Floor of a box arm that carries an image intensifier on a lengthwise slide. Datum: y from the X-ray axis, x from the arm's middle, z = 0 at the arm's underside.

- Steel walls 8 thick stand on it along both edges, outer faces at x = ±160. A steel root plate closes it at y = 1050. The arm's tip is at y = 430.
- Four ball carriages sit above it on 2 mm shims, at x = ±75, y = 485 and 595, each held from below by four M5 screws at 36 (along y) x 32. Each pulls or pushes with up to 1.8 kN.
- A lug 54 wide and 12 thick hangs through it at x = −20. Its near face is at y = 734, and it travels 180 each way.
- A motor cable passes near x = 112, y = 991.
- Two steel brackets for the lug's drive screw weld to its underside, from x = −54 to 14, at y = 520 to 528 and 950 to 958.
- A cover hangs below on six M4 screws at x = ±152, y = 500, 740 and 980.
- 30 a year, indoors.

The carriages' 1.8 kN has to reach the side walls through this plate, so it is 8 mm S235, 320 x 620 mm, and welds to walls, root plate and brackets.

The lug decides the main opening. It sweeps y = 554 to 926, so the slot runs from 546 to 934, with 8 mm to spare at each end. At 62 mm wide it leaves 4 mm on each side. It stays between the two rows of carriages and takes nothing from the metal under them.

Sixteen 5.5 mm clearance holes take the carriages' screws from below. That lets the fitter shift the slide a little before tightening. The six M4 holes for the cover are tapped in the plate, which saves nuts inside the arm. But they lie right under the walls' inner faces: the wall shuts half of each hole, and the weld along that face would run into the thread. So they are tapped before welding, and the inner weld stops 10 mm short of each hole on both sides. The screws are no longer than 10 mm: less the cover's 3 mm, they reach 7 mm into the plate and end 1 mm under the wall. A rounded 40 x 22 mm hole passes the cable. The plate is cut by laser, then drilled and tapped in a jig.

The model, in CadQuery:

```python
"""Arm floor."""

import cadquery as cq

SCAN = 180
TONGUE_T = 12
REC_HALF = 160
REC_T = 8
REC_ROOT = 1050
REC_TIP = 430
BOOM_RAIL = 75
BOOM_BLOCKS = (485, 595)
BOOM_SCREW = (-20, -35)
BOOM_LUG = 734
RAIL_20_ALONG = 36
RAIL_20_ACROSS = 32
RAIL_20_THREAD = 5
CLEARANCE = {3: 3.4, 4: 4.5, 5: 5.5, 6: 6.6, 8: 9, 10: 11, 12: 13.5, 16: 17.5, 20: 22}
SIDES = (1, -1)


def corners(u, v):
    return [(u, v), (-u, v), (-u, -v), (u, -v)]


def rect(u0, u1, v0, v1, r):
    """A block as thick as the floor, with rounded upright edges."""
    return (
        cq.Workplane("XY")
        .center((u0 + u1) / 2, (v0 + v1) / 2)
        .rect(u1 - u0, v1 - v0)
        .extrude(REC_T)
        .edges("|Z")
        .fillet(r)
    )


BOOM_BLOCK_SCREWS = [
    (side * BOOM_RAIL + u, y + v)
    for side in SIDES
    for y in BOOM_BLOCKS
    for u, v in corners(RAIL_20_ACROSS / 2, RAIL_20_ALONG / 2)
]
TRAY_SCREW = 4
TRAY_SCREWS = [(side * (REC_HALF - 8), y) for side in SIDES for y in (500, 740, 980)]  # half under the walls: tapped before welding, and the inner weld stops 10 short of each hole

slot = rect(BOOM_SCREW[0] - 31, BOOM_SCREW[0] + 31, BOOM_LUG - SCAN - 8, BOOM_LUG + TONGUE_T + SCAN + 8, 5)
plate = (
    cq.Workplane("XY")
    .center(0, (REC_TIP + REC_ROOT) / 2)
    .rect(2 * REC_HALF, REC_ROOT - REC_TIP)
    .extrude(REC_T)
    .cut(slot)
    .cut(rect(92, 132, 980, 1002, 10))
)
plate = (
    plate.faces(">Z")
    .workplane(origin=(0, 0, REC_T))
    .pushPoints(BOOM_BLOCK_SCREWS)
    .hole(CLEARANCE[RAIL_20_THREAD])
)
plate = (
    plate.faces(">Z")
    .workplane(origin=(0, 0, REC_T))
    .pushPoints(TRAY_SCREWS)
    .hole(TRAY_SCREW)
)

result = plate
```
